- Hinge-side skirt of a lid half, black, two per box and 6,000 a year.
- Datum: middle of the lower rim. The top panel's underside is at height 19, its outer face at 22.
- It fits between side skirts whose inner faces are at ±50 and outer faces at ±53. An M3 x 10 screw comes through each from outside, at height 9.5.
- The top panel has open notches 10.3 wide at ±10, and an M3 x 10 screw from above at 0.
- Two hinges, 14 long, centred at ±32. Their 2.6 knuckles touch the outer face at rim height. Each leaf has two 2 x 8 tapping screws, 8 apart and 5 above the rim.
- It carries the lid half, about 57 g, and a hand that opens it fully.
- Indoor use.

Three screws meet here from three sides, so this piece holds all three nuts. Each sits in a T-slot: one from the top between two tabs, and one from each end. The ends have no tabs, because a pair like the top one would span 30 on a height of 19. The side skirts are located by the top panel anyway.

The end slots run in to 41.5 from the middle. The outermost hinge pilots are at 36, which leaves over 4 mm of acrylic between them.

I laser-cut the skirt from 3 mm black acrylic, then drill the four pilots at 1.6, so that the 2 mm screws cut an even thread through the whole sheet. With only 57 g on four screws, that grip is ample for the weight; a hand that forces the open lid is still to be tested.

The rim is cut back by 1 over 15.5 at each hinge, to keep it clear of the knuckle as the lid turns.

The part in FreeCAD (millimetres):

```python
"""End skirt."""

import FreeCAD as App
import Part
from FreeCAD import Vector

SHEET = 3
WIDTH = 106
LID_HEIGHT = 22
INNER_WIDTH = WIDTH - 2 * SHEET
SKIRT = LID_HEIGHT - SHEET
TAB, TAB_PITCH = 10, 20
CHANNEL, CHANNEL_DEPTH = 3.2, 11.5
POCKET, POCKET_DEPTH, NUT_SEAT = 5.7, 2.6, 6
HINGE_PITCH = 64
HINGE_HOLE_PITCH, HINGE_HOLE_DROP, HINGE_PILOT = 8, 5, 1.6  # the screws grip the whole sheet, and their points stand into the case
RELIEF, RELIEF_DEPTH = 15.5, 1
HINGE_XS = [-HINGE_PITCH / 2, HINGE_PITCH / 2]
HINGE_HOLE_XS = [x + side * HINGE_HOLE_PITCH / 2 for x in HINGE_XS for side in (-1, 1)]


def tabs(width=TAB, pitch=TAB_PITCH):
    return Part.makeCompound([
        Part.makeBox(width, SHEET, SHEET, Vector(x - width / 2, 0, 0))
        for x in (-pitch / 2, pitch / 2)
    ])


def t_slot():
    channel = Part.makeBox(CHANNEL, CHANNEL_DEPTH, SHEET, Vector(-CHANNEL / 2, 0, 0))
    pocket = Part.makeBox(POCKET, POCKET_DEPTH, SHEET, Vector(-POCKET / 2, NUT_SEAT, 0))
    return channel.fuse(pocket).removeSplitter()


def edge(x, y, inward):
    """A joint's place on a panel; inward is 0 for +Y, 90 for -X, 180 for -Y and 270 for +X."""
    return App.Placement(Vector(x, y, 0), App.Rotation(Vector(0, 0, 1), inward))


skirt = Part.makeBox(INNER_WIDTH, SKIRT, SHEET, Vector(-INNER_WIDTH / 2, 0, 0))
skirt = skirt.fuse(tabs().transformed(edge(0, LID_HEIGHT, 180).toMatrix())).removeSplitter()
for place in (edge(0, LID_HEIGHT, 180), edge(WIDTH / 2, SKIRT / 2, 90), edge(-WIDTH / 2, SKIRT / 2, 270)):
    skirt = skirt.cut(t_slot().transformed(place.toMatrix()))
for x in HINGE_XS:
    skirt = skirt.cut(Part.makeBox(RELIEF, 2 * RELIEF_DEPTH, SHEET, Vector(x - RELIEF / 2, -RELIEF_DEPTH, 0)))
for x in HINGE_HOLE_XS:
    skirt = skirt.cut(Part.makeCylinder(HINGE_PILOT / 2, SHEET, Vector(x, HINGE_HOLE_DROP, 0)))

result = skirt.removeSplitter()
Part.show(result)
```
